A 170 g drone battery, 34 mm wide and 88 long, is strapped up against the underside of a deck and must neither slide nor chafe on four screw heads there. The heads are 5.7 mm across and 1.65 high on a 30.5 mm square; a spacer 24 x 44 x 2 mm already lies between them, and this part goes between spacer and battery, on the spacer's centre. At mid-length a 16 mm wide strap passes on each side, its inner face 17 mm from the centre line, and on one side a connector's flange, 8.4 mm wide and centred 5 mm from mid-length, comes to 18.7 mm; 100 a year.

Grip and cover are both wanted, so I use 1 mm self-adhesive EPDM sheet, cut by laser. The spacer is 2 mm thick and the screw heads 1.65, so the pad passes 0.35 mm clear of them and the battery never bears on steel.

The heads reach 18.1 mm from the centre. A pad of 39 x 44 mm covers them with 1.4 mm to spare at the sides and 3.9 mm at the ends. At that width it would foul the strap and the connector's flange, so each long side has a notch 3 mm deep and 21 mm long. The strap then has 0.5 mm beside it and 2.5 mm at each edge.

Outer corners have a 4 mm radius, so that they don't peel, and the notches 1 mm, so that they don't start a tear.

The model, in FreeCAD:

```python
"""Battery pad."""

import FreeCAD as App
import Part
from FreeCAD import Vector

GRIP_SIZE = (39, 44, 1)  # covers the four screw heads under the deck
GRIP_NOTCH = (3, 21, 1)  # for the strap: depth, length and corners
GRIP_CORNER_R = 4


def upright_edges(shape):
    """The edges that run from the bottom face to the top face."""
    return [e for e in shape.Edges if abs(e.CenterOfMass.z - GRIP_SIZE[2] / 2) < 1e-6]


depth, length, corner = GRIP_NOTCH
pad = Part.makeBox(*GRIP_SIZE, Vector(-GRIP_SIZE[0] / 2, -GRIP_SIZE[1] / 2, 0))
pad = pad.makeFillet(GRIP_CORNER_R, upright_edges(pad))
for x in (-GRIP_SIZE[0] / 2, GRIP_SIZE[0] / 2):
    notch = Part.makeBox(2 * depth, length, GRIP_SIZE[2], Vector(x - depth, -length / 2, 0))
    pad = pad.cut(notch)
notch_edges = [e for e in upright_edges(pad) if abs(e.CenterOfMass.y) < length / 2 + corner]
pad = pad.makeFillet(corner, notch_edges)

result = pad
Part.show(result)
```
